Inside a wound capacitor, each pole has three foil tabs that carry current from the roll to a terminal post. Please design the outermost one; we need 6,000 a year.

Measure from the can's axis and the roll's top face. Your tab leaves the roll 30 mm from the axis. The foil it is cold welded to starts 4 mm below the top face and is about 108 mm wide. The post is 10 mm across, 15.85 mm from the axis, with its underside 8.85 mm up. Your tab lies directly against it; the other two go underneath, in the same weld.

Welding is done with the post 40 mm above the roll. The post then comes down and the slack must fold away. Keep clear of a central peg of 6.4 mm radius and of 3 mm ribs at 45° to the terminal line. The three tabs share 11.2 A; stay under 2.5 A/mm².

A third of 11.2 A is 3.7 A. A ribbon 8 x 0.2 mm has 1.6 mm², so it runs at 2.3 A/mm² and is still thin enough to wind in and to fold. It is sheared from aluminium 1050-H14 ribbon, which welds to the foil and the post.

The lower leg reaches 100 mm into the roll, so it can be welded across nearly the whole width of the foil.

Above the roll the slack lies in an S. The tab rises 2.5 mm, runs in to 9 mm from the axis, back out to 31 mm, and in again under the full width of the post. That stores about 70 mm of ribbon in under 9 mm of height, ample for welding with the post 40 mm up. At 9 mm it stays about 2 mm clear of the ribs and more from the peg. The bends have a 0.6 mm inner radius, three times the thickness, to spare the metal.

The model, in CadQuery:

```python
"""Outer tab."""

import cadquery as cq

CASE_L = 143.2
SLEEVE_T = 0.35
DISC_T = 0.5
FLOOR_T = 4
PAPER_W = 116
CATHODE_CRUSHED = 1
TAB_W, TAB_T, TAB_R, TAB_DEPTH = 8, 0.2, 0.6, 100  # three foil tabs a pole
TAB_Y = (30, 24, 15)  # each feeds a third of its foil
TAB_FOLD_Y, TAB_RISE = (9, 31), 2.5  # the slack lies in an S; drawn out, it lets the posts stand 40 over the roll for welding
POST_PITCH, POST_RISE = 31.7, 6.5
POST_D = 10
POST_L = 19
CAN_H = CASE_L - 2 * SLEEVE_T - DISC_T
WINDING_H = CATHODE_CRUSHED + PAPER_W
WINDING_TOP = FLOOR_T + WINDING_H
POST_TOP = CAN_H + SLEEVE_T + POST_RISE
POST_Z = POST_TOP - POST_L


def tab_path(layer):
    """Corners (y, z) of a tab's middle line above the roll: up, inward, outward, and back under the post. Layer 0 touches the post."""
    top, nest, (inner, outer) = POST_Z - WINDING_TOP - TAB_T / 2, layer * TAB_T, TAB_FOLD_Y
    low, middle = TAB_RISE - nest, (TAB_RISE + top) / 2 + nest
    return [(TAB_Y[layer], -TAB_DEPTH), (TAB_Y[layer], low), (inner - nest, low), (inner - nest, middle), (outer - nest, middle),
            (outer - nest, top - nest), ((POST_PITCH - POST_D) / 2, top - nest)]


corners = [cq.Vector(y, z) for y, z in tab_path(0)]
radius = TAB_R
thickness = TAB_T
width = TAB_W

# Start, middle and end of each bend's arc, on the left and right faces of the foil
left, right = [], []
for before, corner, after in zip(corners, corners[1:], corners[2:]):
    back, ahead = (before - corner).normalized(), (after - corner).normalized()
    centre = corner + (back + ahead) * (radius + thickness / 2)
    radii = (radius, radius + thickness)
    if ahead.cross(back).z < 0:  # a right turn has its inside on the right
        radii = radii[::-1]
    for side, r in zip((left, right), radii):
        side.append((centre - ahead * r, centre - (back + ahead).normalized() * r, centre - back * r))

# Up the left face, across the end under the post, and back down the right face
first, last = corners[0], corners[-1]
outline = cq.Workplane("YZ").moveTo(first.x - thickness / 2, first.y)
for start, middle, end in left:
    outline = outline.lineTo(start.x, start.y).threePointArc(middle, end)
outline = outline.lineTo(last.x, last.y - thickness / 2).lineTo(last.x, last.y + thickness / 2)
for start, middle, end in reversed(right):
    outline = outline.lineTo(end.x, end.y).threePointArc(middle, start)
outline = outline.lineTo(first.x + thickness / 2, first.y).close()

result = outline.extrude(width / 2, both=True)
```
